Design the casing that gathers the flow of a submerged slurry pump: 100 m3/h of water with sand and grit to 14 mm, 3 bar at most. 40 a year, no costly tooling.

Datum: the pump's axis, at the casing's mid-height.

- Impeller 200 mm across, clockwise from above.
- Top and bottom are closed by plates with 250 mm flanges, seated at +52 and −52 mm. Their plugs enter a 204 mm bore and seal with O-rings. M10 screws on a 228 mm circle: six above, the first straight behind the axis, four below at 45 degrees.
- Outlet: a 3 in (76.2 mm) hose with a 48 mm cuff and a clip. Its mouth lies 211 mm behind the axis and 28 mm to the right, pointing back and 25 degrees to the left.
- Room: a plate 162 mm ahead, arms 168 mm to each side.
- It must outlast mild steel in sand, and be bored and tapped.

A curved channel with a tangential outlet calls for a casting, and at 40 a year a sand mould with one core is the cheapest way. 42CrMo4 can be bored, faced and tapped soft, then hardened against sand; the bore is ground last.

The channel is a plain ring, 31 mm in radius, set about 12 mm off the pump's axis. It therefore widens toward the outlet, and the pattern stays simple. The outlet's narrowest bore is 56 mm, four times the largest grit.

Pressure needs little wall. The channel is open toward the impeller, so its wall must hold top and bottom together: 0.3 × π × 141² is 18.7 kN, or 20 N on each mm of its round. It stands up to 44 mm outside the screws, and bends with 6 × 20 × 44/10², at most 53 MPa, which is little for this steel. I use 10 mm for wear. That is too thin to feed the lower flange: the wall has 5 mm³ of metal to each mm² of cooled surface, and the flange, some 25 × 21 mm in section, has about 6. The wall freezes first, so the foundry must chill the lower flange or give it a feeder of its own, or it may be porous at the O-ring and the threads. The wall comes within 3 mm of the plate ahead, so casting scatter must be watched there.

The flanges have 2 degrees of draft, and threads 15.5 mm deep. Both ends of the bore have a lead-in for the O-rings. The spigot is 76.2 mm with an 8 mm wall, and a 2 mm bead holds the hose.

CAD program (build123d, mm):

```python
"""Volute."""

import math
from build123d import *

SPIGOT_D = 76.2
VOLUTE_H = 52
VOLUTE_OFFSET, CHANNEL_R, CHANNEL = (-8, 9), 110, 31
VOLUTE_WALL, SPIGOT_WALL = 10, 8  # the channel's wall is this thick for wear
OUTLET_TURN = 25
OUTLET_L = 190
SPIGOT_L = 50
BEAD = 2
PUMP_FLANGE = 250
PUMP_PLUG = 204
PUMP_BOLTS = 228
LEAD_IN = (1, 3)  # of a bore that an O-ring enters


def polar(r, angle, about=(0, 0)):
    return (about[0] + r * math.cos(math.radians(angle)), about[1] + r * math.sin(math.radians(angle)))


def bolt_circle(d, count, start=0, about=(0, 0)):
    return [polar(d / 2, start + k * 360 / count, about) for k in range(count)]


def outline(points):
    """A polygon; a third number rounds that corner."""
    with BuildSketch() as shape:
        Polygon(*[p[:2] for p in points], align=None)
        for x, y, *radius in points:
            if radius:
                fillet(shape.vertices().sort_by_distance((x, y, 0))[0], radius[0])
    return shape.sketch


def half_section(points):
    """(radius, z) points, ready to revolve about z."""
    return Plane.XZ * outline(points)


OUTLET = Plane(origin=(*polar(CHANNEL_R, 90 - OUTLET_TURN, VOLUTE_OFFSET), 0), x_dir=(0, 0, 1), z_dir=(*polar(1, -OUTLET_TURN), 0))


def volute_body(skin, overrun=0):
    """The water's way, grown by skin: a ring set off the shaft, so that the channel widens toward the tangential outlet."""
    r = CHANNEL + skin
    with BuildPart() as ring:
        with BuildSketch(Plane.XZ):
            with BuildLine():
                Polyline((CHANNEL_R, r), (0, r), (0, -r), (CHANNEL_R, -r))
                ThreePointArc((CHANNEL_R, -r), (CHANNEL_R + r, 0), (CHANNEL_R, r))
            make_face()
        revolve(axis=Axis.Z)
    mouth, end = SPIGOT_D / 2, OUTLET_L + overrun
    outside = [(mouth, 0), (mouth, OUTLET_L - 12), (mouth + BEAD, OUTLET_L - 9), (mouth, end)]  # the bead keeps the hose on
    inside = [(CHANNEL - 3, 0), (CHANNEL - 3, OUTLET_L - SPIGOT_L - 25), (mouth - SPIGOT_WALL, OUTLET_L - SPIGOT_L), (mouth - SPIGOT_WALL, end)]
    with BuildPart() as outlet:
        revolve(half_section([(0, 0), *(outside if skin else inside), (0, end)]), Axis.Z)
    with BuildPart() as body:
        with Locations(Pos(*VOLUTE_OFFSET) * Rot(0, 0, 180)):
            add(ring.part)
        with Locations(OUTLET.location * Rot(0, 0, 180)):
            add(outlet.part)
    return body.part


def volute_casting(high):
    with BuildPart() as casting:
        add(volute_body(VOLUTE_WALL))
        with BuildSketch():
            Circle(PUMP_FLANGE / 2 + 3)
        extrude(amount=high, both=True, taper=2)
    return casting.part


VOLUTE_MOUTH = [(PUMP_PLUG / 2, VOLUTE_H - LEAD_IN[1]), (PUMP_PLUG / 2 + LEAD_IN[0], VOLUTE_H)]
VOLUTE_BORE = [(r, -z) for r, z in reversed(VOLUTE_MOUTH)] + VOLUTE_MOUTH

# The pattern's fillets aren't drawn
with BuildPart() as volute:
    add(volute_casting(VOLUTE_H))
    add(volute_body(0, 1), mode=Mode.SUBTRACT)
    revolve(half_section([(0, -VOLUTE_H), *VOLUTE_BORE, (0, VOLUTE_H)]), Axis.Z, mode=Mode.SUBTRACT)
    with Locations(*[(*p, VOLUTE_H) for p in bolt_circle(PUMP_BOLTS, 6)], *[(*p, -VOLUTE_H) for p in bolt_circle(PUMP_BOLTS, 4, 45)]):
        Cylinder(5, 2 * 15.5, mode=Mode.SUBTRACT)  # M10, 15.5 deep

result = volute.part
```
